Warm air collects under the cover of a window robot, near the battery. It leaves through a slot in a steep step of the cover, and this part dresses that slot.

- Slot: 29.5 mm wide at its foot, 29.3 mm at its top, and 6.3 mm high along the wall, with square corners.
- Wall: 2 mm thick. Take its back face as zero and outward as positive.
- Fitted from inside; it must not fall out through the slot or stand proud of the outer face.
- Behind the wall there is free room beside the slot. Above it the wall's back runs on for only 1 to 2 mm, up to the cover's roof; below it the space is open, with no wall to bear on.
- Lets air pass, and keeps fingertips out.
- Dark against a white cover; indoor and outdoor use, 0 to 40 °C.
- 100,000 a year.

The slot fixes the front at 29 x 6 mm, measured at the flange, which leaves about 0.2 mm at each end and about 0.15 mm above and below. The body is 1.9 mm thick, so it ends 0.1 mm inside the outer face.

A 1 mm flange behind the wall is 34 mm long. It overlaps the slot by about 2 mm at each end, keeps the part from passing through and gives a face for glue. It is no higher than the body where they meet, since there is hardly any wall to bear on above and none below.

Four slits, each 12 x 1.1 mm at the front, stand in two rows. They open about 52 mm² in all and are far too narrow for a finger. Bars of 1.2 mm between the rows and 1.5 mm between the columns, each 0.1 mm thinner at the back, still fill well in the mould.

Black ABS, injection moulded, needs no paint. Slits and outline all run in one direction, so a plain two-part tool makes it, parted at the flange's back. Both narrow toward the front by 1°, since straight walls 2.9 mm deep would drag in the tool on each of 100,000 parts a year. That is 0.05 mm a side at most: the slits widen to 12.1 x 1.2 mm at the back, and the body loses 0.03 mm a side from the flange to its front.

The part in build123d (millimetres):

```python
"""Louvre. The dark strip in the cover's slot: two rows of slits that let warm air out."""

from build123d import *

WALL = 2.0
LOUVRE_W, LOUVRE_H = 29.0, 6.0

with BuildPart() as p:
    with BuildSketch():
        Rectangle(LOUVRE_W, LOUVRE_H)
    extrude(amount=WALL - 0.1, taper=1)  # outline and slits all narrow toward the front
    with BuildSketch():  # flange, glued behind the wall
        Rectangle(LOUVRE_W + 5, LOUVRE_H)
    extrude(amount=-1, taper=-1)
    with BuildSketch(Plane.XY.offset(WALL)):  # slits, cored from behind
        with GridLocations(LOUVRE_W / 2 - 1, 2.3, 2, 2):
            SlotOverall(LOUVRE_W / 2 - 2.5, 1.1)
    extrude(amount=-2 * WALL, taper=-1, mode=Mode.SUBTRACT)

result = p.part
```
